We need a holder for the removable battery under a toy quadcopter, 50,000 a year. Datum: floor under the craft's centre, front −y, z up, mm.

The pack is 34 wide, 66 long and 15 high, 50 g, with edges rounded to 2. It goes in and out from the rear by hand, without tools, and must stay put in a crash. Its underside lies at z 19.2, because two sprung pads press on its top at z 34.2. The pack warms in use.

The frame above has four posts with faces at z 34.5 on a 44 × 58 pattern, for 2 mm screws from below. From each post a fin runs inward to 17.7 off the centre line, its foot also at z 34.5, to stand on the tray's side wall. Motor plugs hang on both sides from 19.4 off the centre line, down to z 29. A camera hangs from two 1.7 mm screws at (±9, −38.8), face z 30.

The craft's arms spring in hard landings. The tray should touch the ground once they have given 11 to 12 mm, and then carry up to 35 N.

The latch is the hard part, since it must hold in a crash and yield to a thumb. I make it a tongue of the floor, 13 wide, 2.1 thick and 41 long, in ABS. Its barb stands 3.5 high, because the pack's 2 mm rounded edge would ride over a low one. Pressing it clear takes 4 to 5 N at the tip and strains the root about 0.9%. A bar below stops the tongue just past release, so nobody snaps it.

The bay is 35.1 wide, 0.55 of play a side, with a flared mouth. Notches 46 long in both side walls cool the pack and let fingers push it out.

Below the floor the side walls run on as four skids, down to z 11.5. They carry a hard landing up the walls to the posts, round the pack. The camera's bosses hang from a shelf at the front.

It is injection moulded, with one slide to separate the tongue from its stop.

The part in CadQuery (millimetres):

```python
"""Battery tray."""

from math import radians, tan
import cadquery as cq

DRAFT = 0.6  # on moulded walls, bosses and bores
ROOT_R = 0.4  # in the inside corners of mouldings
WALL = 1.2  # walls, floor and ears
CLEAR = 2.2
SMALL_PILOT = 1.35
SMALL_BOSS_D = 3.6
FRAME_HALF = 43.5
BATTERY = (34, 66, 15)
BAY_PLAY = 0.55
BAY_ROOM = 1.3
BARB_GAP = 0.2
TRAY_Z, TRAY_TOP, TRAY_GRID, TRAY_EAR_D = 18, 34.5, (44, 58), 5.6
BAY_Z, BAY_FRONT, BAY_END = TRAY_Z + WALL, -BATTERY[1] / 2 - BAY_ROOM, BATTERY[1] / 2 + BARB_GAP
BAY_HALF, FLARE = BATTERY[0] / 2 + BAY_PLAY, (1.5, 3.5)  # the mouth widens so much a side, over that length
TRAY_WINDOW, TRAY_WINDOW_PITCH, TRAY_WINDOW_Y = (12, 8.5), (16, 11), -22
TRAY_NOTCH, TRAY_NOTCH_Z = 46, 23  # in each side, to cool the pack and to push it out
SKID_Z, SKID_ARCH_Z = 11.5, 16  # the skids meet the ground before the arms or the frame are overloaded, and keep the floor off it
LATCH_W, LATCH_T, LATCH_ROOT, LATCH_TIP, LATCH_SLOT, LATCH_BAND, BARB = 13, 2.1, 0, 41, 1.5, 9, 3.5  # 4 to 5 N at the tip frees the pack
LATCH_Z, STOP_Y, STOP_T, STOP_Z = BAY_Z - LATCH_T, 30, 2.4, 13.2  # the tongue lands on a bar 0.5 past its release
CAMERA_BOSSES = [(side * 9, BAY_FRONT - 4.5) for side in (-1, 1)]
CAMERA_Z = 30


def lean(height, angle=DRAFT):
    """How far a wall at that angle leans over that height."""
    return abs(height) * tan(radians(angle))


def post(d, z0, z1):
    """A boss or a cored hole, d across at z0, that narrows toward z1."""
    cone = cq.Solid.makeCone(
        d / 2, d / 2 - lean(z1 - z0), abs(z1 - z0), cq.Vector(0, 0, z0), cq.Vector(0, 0, z1 - z0)
    )
    return cq.Workplane(obj=cone)


def block(x0, x1, y0, y1, z0, z1, draft=DRAFT):
    """A rib or a pocket of those sizes at z0, that narrows toward z1."""
    return (
        cq.Workplane("XY", origin=((x0 + x1) / 2, (y0 + y1) / 2, z0))
        .rect(abs(x1 - x0), abs(y1 - y0))
        .extrude(z1 - z0, taper=draft)
    )


def tray_body(wall, z0, z1, past=0):
    """The bay with its flared mouth, so much larger all round and so much longer, from z0 to z1."""
    half, front = BAY_HALF + lean(TRAY_TOP - BAY_Z) + wall, BAY_FRONT - lean(TRAY_TOP - BAY_Z) - wall
    side = [(half, front), (half, BAY_END), (half + FLARE[0] * (1 + past / FLARE[1]), BAY_END + FLARE[1] + past)]
    points = side + [(-x, y) for x, y in side[::-1]]
    start = cq.Wire.makePolygon([cq.Vector(x, y, z0) for x, y in points], close=True)
    end = start.offset2D(-lean(z1 - z0), "intersection")[0].translate(cq.Vector(0, 0, z1 - z0))
    return cq.Workplane(obj=cq.Solid.makeLoft([start, end], True))


def tray_notch(z0, z1, length=TRAY_NOTCH, across=2 * FRAME_HALF):
    return (
        block(-across / 2, across / 2, -length / 2, length / 2, z0, z1, 10)
        .edges("|X")
        .edges(">Z" if z1 > z0 else "<Z")
        .fillet(3)
    )


def latch_way():
    """The room that the latch's tongue bends into."""
    return block(-LATCH_W / 2 - LATCH_SLOT, LATCH_W / 2 + LATCH_SLOT, STOP_Y - 1, LATCH_TIP + FRAME_HALF, STOP_Z, LATCH_Z, 0)


inside = BAY_HALF + lean(TRAY_TOP - BAY_Z) - lean(TRAY_TOP - SKID_Z)
tray = tray_body(WALL, TRAY_TOP, SKID_Z)

# Ears for the frame's posts, and a shelf with two bosses for the camera's screws
ears = (
    cq.Workplane("XY", origin=(0, 0, TRAY_TOP - WALL))
    .pushPoints([(0, -TRAY_GRID[1] / 2), (0, TRAY_GRID[1] / 2)])
    .slot2D(TRAY_GRID[0] + TRAY_EAR_D, TRAY_EAR_D)
    .extrude(WALL)
)
holes = (
    cq.Workplane("XY", origin=(0, 0, TRAY_TOP - WALL))
    .rarray(*TRAY_GRID, 2, 2)
    .circle(CLEAR / 2)
    .extrude(WALL)
)
shelf = (
    cq.Workplane("XY", origin=(0, BAY_FRONT, TRAY_TOP - WALL))
    .rect(2 * CAMERA_BOSSES[1][0] + TRAY_EAR_D, 2 * (BAY_FRONT - CAMERA_BOSSES[1][1]) + TRAY_EAR_D)
    .extrude(WALL)
    .edges("|Z")
    .fillet(TRAY_EAR_D / 2)
)
tray = tray.union(ears.cut(holes)).union(shelf)
for x, y in CAMERA_BOSSES:
    rib = block(-WALL / 2, WALL / 2, 0, BAY_FRONT - y - WALL / 2, TRAY_TOP - WALL, CAMERA_Z + 0.3)
    tray = (
        tray.union(post(SMALL_BOSS_D, TRAY_TOP - WALL, CAMERA_Z).translate((x, y, 0)))
        .union(rib.translate((x, y, 0)))
        .cut(post(SMALL_PILOT + 0.05, CAMERA_Z, TRAY_TOP).translate((x, y, 0)))
    )

bay = tray_body(0, TRAY_TOP, BAY_Z, 2).edges("<Z").fillet(ROOT_R)
tray = tray.cut(bay).cut(tray_notch(TRAY_TOP, TRAY_NOTCH_Z))

# Under the floor the walls go on as four skids, with a cross wall at the rear
end_arch = (
    tray_notch(SKID_Z, SKID_ARCH_Z, BATTERY[0] - 6, 6)
    .rotate((0, 0, 0), (0, 0, 1), 90)
    .translate((0, BAY_FRONT, 0))
)
tray = (
    tray.cut(block(-inside, inside, BAY_FRONT, STOP_Y, SKID_Z, TRAY_Z))
    .cut(block(-FRAME_HALF, FRAME_HALF, STOP_Y + STOP_T, LATCH_TIP, SKID_Z, TRAY_Z))
    .cut(tray_notch(SKID_Z, SKID_ARCH_Z))
    .cut(end_arch)
    .cut(latch_way())
)

# The latch: a thick tongue of the floor on a thick band from wall to wall
band = (
    cq.Workplane("XY", origin=(0, LATCH_ROOT - LATCH_BAND / 2, LATCH_Z))
    .rect(2 * BAY_HALF + WALL, LATCH_BAND)
    .extrude(LATCH_T)
)
tongue = (
    cq.Workplane("XY", origin=(0, (LATCH_ROOT - LATCH_BAND + LATCH_TIP) / 2, LATCH_Z))
    .rect(LATCH_W, LATCH_TIP - LATCH_ROOT + LATCH_BAND)
    .extrude(LATCH_T)
    .edges("|Z")
    .fillet(1)
)
windows = (
    cq.Workplane("XY", origin=(0, TRAY_WINDOW_Y, LATCH_Z))
    .rarray(*TRAY_WINDOW_PITCH, 2, 2)
    .rect(*TRAY_WINDOW)
    .extrude(LATCH_T)
    .edges("|Z")
    .fillet(2)
)
slots = (
    cq.Workplane("XY", origin=(0, (LATCH_ROOT + LATCH_TIP) / 2, LATCH_Z))
    .rarray(LATCH_W + LATCH_SLOT, 1, 2, 1)
    .slot2D(LATCH_TIP - LATCH_ROOT, LATCH_SLOT, 90)
    .extrude(LATCH_T)
)
tray = tray.union(band.union(tongue)).cut(windows).cut(slots)

# Its barb stands behind the battery, higher than the pack's rounded edge; three ribs lead the pack over it
barb = block(0.5 - LATCH_W / 2, LATCH_W / 2 - 0.5, BAY_END, BAY_END + WALL + 0.3, BAY_Z, BAY_Z + BARB)
for x in (-LATCH_W / 3, 0, LATCH_W / 3):
    barb = barb.union(block(x - 0.8, x + 0.8, BAY_END + 0.5, LATCH_TIP - 0.3, BAY_Z, BAY_Z + BARB))
ramp = (
    cq.Workplane("YZ")
    .polyline([(BAY_END + 0.8, BAY_Z + BARB), (LATCH_TIP, BAY_Z), (LATCH_TIP, BAY_Z + BARB)])
    .close()
    .extrude(LATCH_W, both=True)
)
tray = tray.union(barb.cut(ramp))

result = tray
```
